Two shafts a year are needed to carry a rover's body on its swinging leg assemblies, one on each side. Distances run inward from the outer face of the leg hub. On the shaft, clamped end to end, sit the hub from 0 to 40 mm, a spacer to 52, a 6005 bearing to 64, a sleeve to 85.5, a second 6005 to 97.5, a spacer to 109.5 and a lever to 134.5. A self-locking M25 × 1.5 ring nut, 9 mm thick, closes the stack. All bores are 25 mm. The hub's key is 8 × 5 × 32, centred at 20; the lever's is 8 × 5 × 22, centred at 120.7; both seats are 3.1 mm deep and in line. At worst the shaft bends with 154 N m at the outer bearing and carries 50 N m of torque. It swings 25° each way, outdoors.

All the bores are 25 mm, so I make the shaft one plain diameter of 24.98 mm, and every piece is pushed on by hand from the inner end. A 30 mm head, 5 mm thick, stops the hub; the nut clamps everything against it. Where the thread ends, a 3 mm wide relief of 22.6 mm lets the nut reach the lever.

The bearings are only 33.5 mm apart centre to centre, so any bending shows at the wheels. Steel is three times as stiff as aluminium, and I use 42CrMo4, turned and zinc plated.

A 16 mm bore saves about 240 g a shaft and keeps 83 % of the bending strength. It runs right through, so a rubber plug closes it at the head and keeps rain out of the body. At 154 N m the plain section sees 154,000/1,277 = 121 MPa, and the section with the hub's key seat about 155 MPa, which this steel carries easily. The end stands 2 mm out of the nut.

The part in CadQuery (millimetres):

```python
"""Rocker shaft; z runs outward from the rover's middle, and the hub's outer face lies at z = 256."""

import cadquery as cq

BODY_W = 360
B6005_D = 25
KM5_W = 9
BIG_KEY = (8, 5, 22, 3.1)  # w, h, length, seat
HUB_KEY = (8, 5, 32, 3.1)
PUSH = 0.02  # taken off a shaft whose bearings and hubs are pushed on by hand
LIP_T = 3
EDGE = 0.5

SKIN_T = 1.5
RAIL_T = 4
PLATE_8 = 8
IN_X = BODY_W / 2 - SKIN_T
PIVOT_PLATE_X = IN_X - RAIL_T - PLATE_8
HUB_FACES = (216, 256)
ROCKER_NOSE_END = 207
ROCKER_IN, ROCKER_OUT = PIVOT_PLATE_X - PLATE_8, ROCKER_NOSE_END - LIP_T
SPACER_L = HUB_FACES[0] - ROCKER_OUT
SHAFT_HEAD = (30, 5)
SHAFT_BORE = 16
LEVER_BOSS_L = 25
LEVER_OUT = ROCKER_IN - SPACER_L
LEVER_IN = LEVER_OUT - LEVER_BOSS_L
ROCKER_RELIEF, ROCKER_THREAD = (22.6, LEVER_IN - 1.5, LEVER_IN + 1.5), (LEVER_IN - KM5_W - 2, LEVER_IN - 1.5)
ROCKER_KEYS = {BIG_KEY: LEVER_OUT - BIG_KEY[2] / 2 - 0.2, HUB_KEY: sum(HUB_FACES) / 2}


def make_rocker_shaft():
    head = (
        cq.Workplane("XY", origin=(0, 0, HUB_FACES[1]))
        .circle(SHAFT_HEAD[0] / 2)
        .extrude(SHAFT_HEAD[1])
        .edges("%CIRCLE")
        .chamfer(EDGE)
    )
    shaft = (
        cq.Workplane("XY", origin=(0, 0, ROCKER_THREAD[0]))
        .circle((B6005_D - PUSH) / 2)
        .extrude(HUB_FACES[1] - ROCKER_THREAD[0])
        .faces("<Z")
        .edges()
        .chamfer(EDGE)
        .union(head)
    )

    # bore, chamfered at both ends
    shaft = shaft.faces(">Z").workplane(origin=(0, 0, 0)).hole(SHAFT_BORE)
    shaft = shaft.faces("<Z or >Z").edges(cq.selectors.RadiusNthSelector(0)).chamfer(EDGE)

    # thread relief
    d, start, end = ROCKER_RELIEF
    relief = cq.Workplane("XY", origin=(0, 0, start)).circle(d).circle(d / 2).extrude(end - start)
    shaft = shaft.cut(relief)

    # key seats, on the +x side
    for (w, h, length, seat), middle in ROCKER_KEYS.items():
        keyseat = (
            cq.Workplane("YZ", origin=(B6005_D / 2 - seat, 0, middle))
            .slot2D(length, w, 90)
            .extrude(h)
        )
        shaft = shaft.cut(keyseat)
    return shaft


result = make_rocker_shaft()
```
